This plate is the carriage of a belt-driven linear axis. The same plate must serve a table axis and a beam axis, two per robot, so 600 a year.

Datum: the centre of its underside, x along the travel. It lies on four rail blocks centred at x ±27, y ±35, each 42 x 32 mm with M3 threads 20 mm apart along x and 25 mm across. Below it also hang a belt clamp (M4 threads at x ±5, y 14.25) and a sensor flag (3.4 mm holes at x ±8, y 67.5).

On top, 10 mm wide uprights stand along y ±85, outside a cover. One kind has M4 threads at x ±26; the other has 4.5 mm holes at x -16 and 10. Both have a 5 mm dowel pointing down at x 0. Between the rails and the uprights the plate passes a slot that is open from 0.8 mm below the datum to 11 mm above it.

The uprights bring up to 19 N m of tilting moment and 120 N. Rubber buffers meet the plate's ends.

The slot allows 11.8 mm, so I make the plate 10 mm thick and keep 0.8 and 1 mm of play. It is milled from aluminium.

At 180 mm wide it carries the uprights fully. Its 104 mm length covers the blocks with 4 mm to spare at each end.

The part outside the rails is a cantilever of 50 mm. Each upright brings 60 N and 9.5 N m. Taken between the plate's end and the hole at x -16, 36 mm apart, that tilt presses with 264 N. With 324 N on half the plate's length the stress is 324 x 50 / 867 = 19 MPa, which aluminium takes easily.

The heads of the screws that pass through the plate are sunk: M3 by 3.5 mm and M4 by 4.5 mm. For the uprights with threads the screws come from below; for the others the plate has M4 threads right through. One 5.02 mm hole under each upright takes its dowel. With both hole patterns in every plate, one part serves both axes.

The part in CadQuery (millimetres):

```python
"""Saddle. Here z = 0 is on the seats of the rails, 16 mm below the plate's underside."""

import math
import cadquery as cq


def pair(half, middle=0):
    return (middle - half, middle + half)


CLEAR = {3: 3.4, 4: 4.5, 5: 5.5, 6: 6.6, 8: 9, 10: 11}  # ISO 273, medium
COUNTERBORE = {3: 6, 4: 7.5, 5: 9.5, 6: 11}
SLIP = 0.02
RAIL_Y = 35
RAIL = {15: dict(top=16, holes=(20, 25))}  # miniature rail MGN15C
BLOCK_X = 27
BELT_PITCH = 3
PULLEY_TEETH = 20
BELT_BACK = 0.8
PULLEY_R = PULLEY_TEETH * BELT_PITCH / (2 * math.pi)
CLAMP_T = 8
CLAMP_Y = PULLEY_R + BELT_BACK - 0.1  # it squeezes the belt by 0.1
SADDLE_L, SADDLE_W, PLATE_T = 104, 180, 10
SADDLE_Z = RAIL[15]["top"]
RISER_Y = 85
RISER_FOOT_X = 26
DOWEL_D = 5
SENSOR_Y = 59
TAIL_SCREW_X = (-16, 10)
BLOCKS = [(x, y) for y in pair(RAIL_Y) for x in pair(BLOCK_X)]
CLAMP_TOP_HOLES = [(x, CLAMP_Y + CLAMP_T / 2) for x in pair(5)]
FLAG_HOLES = [(x, SENSOR_Y + 8.5) for x in pair(8)]
TAIL_HOLES = [(x, y) for y in pair(RISER_Y) for x in TAIL_SCREW_X]


def block_holes(size):
    along, across = RAIL[size]["holes"]
    return [(bx + x, by + y) for bx, by in BLOCKS for x in pair(along / 2) for y in pair(across / 2)]


def make_saddle():
    return (
        cq.Workplane("XY", origin=(0, 0, SADDLE_Z))
        .box(SADDLE_L, SADDLE_W, PLATE_T, centered=(True, True, False))
        .faces(">Z").workplane(origin=(0, 0, 0))
        .pushPoints(block_holes(15)).cboreHole(CLEAR[3], COUNTERBORE[3], 3.5)
        .pushPoints(CLAMP_TOP_HOLES).cboreHole(CLEAR[4], COUNTERBORE[4], 4.5)
        .pushPoints([(0, y) for y in pair(RISER_Y)]).hole(DOWEL_D + SLIP)  # dowels of the uprights
        .pushPoints(TAIL_HOLES).hole(4)
        .pushPoints(FLAG_HOLES).hole(3)
        # screws of the uprights, from below
        .faces("<Z").workplane(origin=(0, 0, 0))
        .rarray(2 * RISER_FOOT_X, 2 * RISER_Y, 2, 2).cboreHole(CLEAR[4], COUNTERBORE[4], 4.5)
    )


result = make_saddle()
```
